Please design the end cover for the intermediate shaft of a gearbox, 150 a year. The gearbox turns upside down in use, so the cover has to keep oil in at any attitude, against about 0.25 bar.

It closes a 47 mm bore in a round cast boss of 67 mm diameter. The outer ring of a taper bearing 30204 sits in that bore. A shim of nominally 0.5 mm lies on the ring, and its outer face is 5.5 mm below the boss's face. The cover must press on the shim, and its seat must be solid, because the shim sets the bearing's play. The boss has four M5 threads on a 57 mm circle. The shaft's worm thrusts outward with up to 5.7 kN when the drive is reversed. Outside there is rain and coolant.

A gasket under the flange would make the bearing's play depend on how far it is squeezed. So the flange seats metal to metal, and the seal moves to the spigot: a groove 2 wide and 1.2 deep for a 1.5 mm O-ring, squeezed by about 20% in the 47 mm bore.

The spigot is 46.95 in diameter and 5.5 long, so it reaches the shim when the flange is home. It is hollowed to 39 mm, which leaves a rim 4 mm wide that presses on the outer ring only and keeps clear of the turning parts.

The flange is 67 mm across, like the boss, and 6 mm thick. Four 5.5 mm holes on the 57 circle lie in the middle of the 10 mm wide face. Each M5 screw takes 1.4 kN of the thrust, 100 MPa in its thread. The cover is turned from bar, drilled in a jig and painted on the outside only. The flange's seat, the spigot and its groove stay bare, as the spigot has only 0.05 mm of play in the bore.

CAD program (CadQuery, mm):

```python
"""End cover of the intermediate shaft. The flange's seat on the boss lies at z = 0, and the spigot points along +Z, into the bore."""

import cadquery as cq

CLEARANCE = {5: 5.5, 6: 6.6, 8: 8.4, 10: 11, 12: 12.2}
RUN = 0.05  # play of a running fit, taken off the shaft
BEARINGS = {"30204": (20, 47, 15.25)}  # ISO 355
O_GROOVE = (2, 1.2)
O_LAND = 1.5

SLANT_BOSS = 67
COVER_T, COVER_SPIGOT = 6, 5.5
EDGE = 0.3

bore = BEARINGS["30204"][1]
groove_d = bore - 2 * O_GROOVE[1]

flange = (
    cq.Workplane("XY")
    .circle(SLANT_BOSS / 2)
    .extrude(-COVER_T)
    .edges("%CIRCLE")
    .chamfer(EDGE)
    .faces("<Z")
    .workplane()
    .polarArray(57 / 2, 45, 360, 4)
    .hole(CLEARANCE[5])
)

# A cover's spigot in a bearing's bore, with its O-ring's groove
groove = (
    cq.Workplane("XY")
    .workplane(offset=O_LAND)
    .circle(bore / 2 + 1)
    .circle(groove_d / 2)
    .extrude(O_GROOVE[0])
)
spigot = (
    cq.Workplane("XY")
    .circle((bore - RUN) / 2)
    .circle((bore - 8) / 2)
    .extrude(COVER_SPIGOT)
    .cut(groove)
    .edges("%CIRCLE")
    .filter(lambda e: e.Center().z > 0.1 and abs(e.radius() - groove_d / 2) > 0.01)
    .chamfer(EDGE)
)

result = flange.union(spigot)
```
